- Covers the right side and right top of a dispensing robot's base, over electrics that are serviced from above.
- Datum: x right from the machine's middle, y back from the deck's front edge, z up from the bench.
- Lies on the deck (top at z 131.28, edge at x 276) and against the side frame (face at x 278). The deck has two windows under it, both from x 163 to 240, at y 48 to 228 and y 272 to 400.
- Neighbours that stay in place when it comes off: a slide bed with its side at x 160, the front panel ending at y 12 with its top at z 132.8, and a column starting at y 424.
- Threads behind it: M4 in the frame at y 40, 220, 400, z 42.
- A pendant stand is screwed through it into the deck: M4 at x 242 and 266, y 234.
- It should hide the edge of the tray, whose underside is at z 18.
- Sees glue drips, wiping and a leaning hand. 300 needed yearly.

The cover must leave sideways, since bed, panel and column hem in its other edges. An angle with one bend does that: a side 114.8 high and a top 119 wide, 411 long.

It is 1.52 mm DC01 sheet, laser-cut, bent and powder-coated, which needs no tool of its own. The sheet's thickness brings the top to z 132.8, level with the front panel. Deck and frame support it from inside, except over the deck's two windows, where the top spans 77 mm. A leaning hand's 300 N, spread over 77 x 77 mm, bends a strip of that width by 0.4 mm and stresses it to 97 MPa, below the 140 MPa at which DC01 may yield, so it needs no ribs.

Gaps of 0.5 mm to bed, panel and column leave room for the coating and for sawn and bent tolerances. The bend's 1.6 mm inner radius passes outside the deck's edge, which stands 2 mm back from the frame's face.

Three screws in the side hold it. All holes are 5.5 mm for M4, so the bent part finds its threads. With the pendant stand off and the three screws out, it pulls away to the right.

CAD program (CadQuery, mm):

```python
"""Right shell."""

import cadquery as cq

SIDES = (-1, 1)
SHEET, BEND_R = 1.52, 1.6
SEAM = 12
FOOT_H, TRAY_T, FRAME_H, DECK_T = 18, 1.9, 95.5, 15.88  # tray, frame and deck
FLOOR_Z = FOOT_H + TRAY_T
FRAME_TOP = FLOOR_Z + FRAME_H
PLATE_TOP = FRAME_TOP + DECK_T
DECK_Z = PLATE_TOP + SHEET
FRAME_X = 278
SHELL_SCREWS, SHELL_GAP = [(y, 42) for y in (40, 220, 400)], 0.5
COLUMN_Y = 424
Y_PITCH = 220
Y_HALF = 50
PENDANT = (254, 190, DECK_Z + 0.5)
PENDANT_T = 24
STAND_SCREWS = [(PENDANT[0] + s * 12, PENDANT[1] + PENDANT_T + 20) for s in SIDES]

SHELL_X, SHELL_EDGE, SHELL_END = FRAME_X + SHEET, Y_PITCH / 2 + Y_HALF + SHELL_GAP, COLUMN_Y - SHELL_GAP
OUTER_R = BEND_R + SHEET

# sheet section with one square bend
shell = (
    cq.Workplane("XZ", origin=(0, SHELL_END, 0))
    .moveTo(SHELL_X, FOOT_H)
    .lineTo(SHELL_X, DECK_Z - OUTER_R)
    .tangentArcPoint((-OUTER_R, OUTER_R))
    .lineTo(SHELL_EDGE, DECK_Z)
    .lineTo(SHELL_EDGE, DECK_Z - SHEET)
    .lineTo(SHELL_X - OUTER_R, DECK_Z - SHEET)
    .tangentArcPoint((BEND_R, -BEND_R))
    .lineTo(SHELL_X - SHEET, FOOT_H)
    .close()
    .extrude(SHELL_END - SEAM - SHELL_GAP)
)

# screw holes in the side and in the top
side_holes = (
    cq.Workplane("YZ", origin=(SHELL_X, 0, 0))
    .pushPoints(SHELL_SCREWS)
    .circle(5.5 / 2)
    .extrude(-SHEET)
)
stand_holes = (
    cq.Workplane("XY", origin=(0, 0, DECK_Z))
    .pushPoints(STAND_SCREWS)
    .circle(5.5 / 2)
    .extrude(-SHEET)
)

result = shell.cut(side_holes).cut(stand_holes)
```
